A free-running wheel turns on two small ball bearings, and a fixed M4 bolt passes through both. Tightening the bolt must not squeeze the balls. This part sits on the bolt between the bearings and takes the clamping force.

- Datum: the wheel's middle. Each bearing slides in its seat, and a 0.8 mm flange on its outer ring stops it against the outside of the wheel. With both bearings pushed home, the faces that look inward stand at ±6.8 mm. Tolerances of the wheel can change their distance by about 0.3 mm either way.
- Each inner ring has a 4 mm bore and is 5.8 mm across. The outer ring, which turns, begins at 8.4 mm.
- Clamping force: up to 1,000 N.
- The wheel may have a little end play, up to 0.8 mm.
- The part is slipped on the bolt by hand before the wheel is closed.
- 2,000 a year.

If the sleeve were exactly 13.6 mm long, a wheel at the wide end of its tolerance would have its bearings pulled together through the balls. I make it 14.0 mm. The wheel then has 0.4 mm of end play nominally, which stays positive over the 0.3 mm of variation and below the 0.8 allowed.

It is turned and drilled from brass bar, where length and square ends come from one set-up. The outside is 6 mm, with only 0.1 mm broken off the edges, so the end face matches the 5.8 mm inner ring and stays well clear of the turning outer ring. The bore is 4.2 mm and slides over the M4 bolt, with 0.3 mm chamfers to find the thread.

The end face between those chamfers is 8.3 mm², so 1,000 N presses it with 120 MPa, which hard-drawn free-cutting brass bears.

The model, in OpenSCAD:

```openscad
// Bearing sleeve. Stands between the two inner rings, so that the axle bolt doesn't load the balls. It is threaded on the bolt before the wheel is closed. Z = 0 is one end; the wheel's middle lies at Z = 7, give or take 0.2 for the end play.

$fn = 96;

DISC_T = 2;
IDLER_GAP = 16;
BEARING_W = 4;
BEARING_FLANGE_T = 0.8;
IDLER_END_PLAY = 0.4;  // between the flanges of its two bearings, so that no tolerance of sleeve, spacers or sheet loads the balls
SLEEVE_D = 6;
SLEEVE_BORE = 4.2;
SLEEVE_EDGE = 0.1;
LEAD_IN = 0.3;
IDLER_FACE = IDLER_GAP / 2 + DISC_T;  // from the wheel's middle to the outside of a disc, one of the two plates that hold the bearings
BEARING_FACE = IDLER_FACE + BEARING_FLANGE_T;  // and to the outside of a bearing that is pushed home
SLEEVE_L = 2 * (BEARING_FACE - BEARING_W) + IDLER_END_PLAY;

module sleeve() {
    rotate_extrude()
        polygon([
            [SLEEVE_BORE / 2 + LEAD_IN, 0],
            [SLEEVE_D / 2 - SLEEVE_EDGE, 0],
            [SLEEVE_D / 2, SLEEVE_EDGE],
            [SLEEVE_D / 2, SLEEVE_L - SLEEVE_EDGE],
            [SLEEVE_D / 2 - SLEEVE_EDGE, SLEEVE_L],
            [SLEEVE_BORE / 2 + LEAD_IN, SLEEVE_L],
            [SLEEVE_BORE / 2, SLEEVE_L - LEAD_IN],
            [SLEEVE_BORE / 2, LEAD_IN]
        ]);
}

sleeve();
```
